A plastic carriage, 46 mm long, has to slide 228 mm along this rail, driven by a lead screw that runs inside it. Seen from the end and measured from the screw's axis, the nut is 18.6 mm across, and a web 4.1 mm thick joins it to the carriage, leaving at 40° from straight up. The carriage's pin lies 36 mm below the axis and takes up to 1,500 N along the rail; the rail must carry the moment. A switch strip of 13.7 x 1 mm lies against one inner side, from 11.6 mm below the axis to 2.1 mm above it. Plastic end pieces seat on both ends, 312 mm apart, and have to be fixed there. Indoors, lightly greased, 200,000 a year.

One section serves the whole length, so the rail is extruded in 6063-T6, sawn to 312 mm and anodised to give the plastic a hard face to slide on.

The moment is 1,500 N x 36 mm = 54 N m. A channel 22.3 mm high and 36 mm wide with 1.7 mm walls has a section modulus of about 1,000 mm³, which gives about 55 MPa.

The channel is open at the top, where lips 3.4 mm thick carry the carriage. They stand 10.8 mm either side of the middle, which leaves the slanting web about 0.6 mm of room. Inside, the nut clears the base by 1.8 mm.

Three screw ports of 3.1 mm run along the corners, for 3.9 mm tapping screws at both ends. Each is open by a 1.6 mm slit, so the die needs no closed core. Two small lips hold the switch strip in a slot 1.2 mm high.

The part in build123d (millimetres):

```python
"""Rail, along z from one end. The screw's axis is at x = y = 0; x points up, to the open side, and y across. In the section's code, the names y and z stand for height and width."""

import math
from build123d import *

RAIL_L = 312
RAIL_BASE, RAIL_EDGE = -13.5, 8.8
RAIL_HALF, RAIL_WALL, RAIL_CORNER = 18, 1.7, 2.5
RAIL_MOUTH = 10.8  # half the opening between the lips
PORTS = ((5.4, 14.1), (5.4, -14.1), (-9.4, 13.9))  # screw ports
PORT_D, PORT_BOSS, PORT_SLIT = 3.1, 6.2, 1.6
STRIP_TO = 2.1
STRIP_T = 1
STRIP_Z = -RAIL_HALF + RAIL_WALL + 0.05


def outline(*corners):
    """A closed sketch through corners (u, v) or (u, v, radius)."""
    if sum(a[0] * b[1] - a[1] * b[0] for a, b in zip(corners, corners[1:] + corners[:1])) < 0:
        corners = corners[::-1]
    with BuildSketch() as sketch:
        Polygon(*[c[:2] for c in corners], align=None)
        for u, v, radius in (c for c in corners if len(c) == 3):
            fillet(sketch.vertices().sort_by_distance((u, v, 0))[0], radius)
    return sketch.sketch


def span(u0, u1, v0, v1, radius=None):
    """A rectangle between its four sides."""
    return outline(*[(u, v, radius) if radius else (u, v) for u, v in ((u0, v0), (u1, v0), (u1, v1), (u0, v1))])


def discs(d, *centres):
    with BuildSketch() as sketch:
        with Locations(*centres or [(0, 0)]):
            Circle(d / 2)
    return sketch.sketch


def rail_section():
    inner_base, inner_half = RAIL_BASE + RAIL_WALL, RAIL_HALF - RAIL_WALL
    strip_roof = STRIP_Z + STRIP_T + 0.15
    with BuildSketch() as section:
        add(outline((RAIL_BASE, -RAIL_HALF, RAIL_CORNER), (RAIL_EDGE, -RAIL_HALF, 0.6), (RAIL_EDGE, RAIL_HALF, 0.6), (RAIL_BASE, RAIL_HALF, RAIL_CORNER)))
        add(span(inner_base, RAIL_EDGE, -RAIL_MOUTH, RAIL_MOUTH), mode=Mode.SUBTRACT)
        add(span(inner_base, PORTS[0][0], -inner_half, inner_half), mode=Mode.SUBTRACT)
        add(discs(PORT_BOSS, *PORTS))
        add(span(inner_base, PORTS[2][0], PORTS[2][1], inner_half))
        add(span(STRIP_TO + 0.25, PORTS[1][0], -inner_half, PORTS[1][1]))
        add(span(STRIP_TO - 0.7, PORTS[1][0] - 1.8, strip_roof, strip_roof + 1, 0.4))  # lips over the switch strip
        add(span(inner_base - 1, inner_base + 0.7, strip_roof, strip_roof + 1, 0.4))
        add(span(inner_base - 1, inner_base + 0.7, -7.5, 7.5, 0.6))
        for z in (-5, 5):  # grooves along the base
            add(span(RAIL_BASE - 1, RAIL_BASE + 0.8, z - 1.8, z + 1.8, 0.4), mode=Mode.SUBTRACT)
        add(discs(1.2, (RAIL_BASE - 0.1, 0)), mode=Mode.SUBTRACT)
        add(discs(PORT_D, *PORTS), mode=Mode.SUBTRACT)
        for y, z in PORTS:
            with Locations((y, z)):
                Rectangle(PORT_BOSS / 2 + 0.8, PORT_SLIT, rotation=math.degrees(math.atan2(-z, -y)), align=(Align.MIN, Align.CENTER), mode=Mode.SUBTRACT)
    return section.sketch


with BuildPart() as rail:
    extrude(rail_section(), amount=RAIL_L)

result = rail.part
```
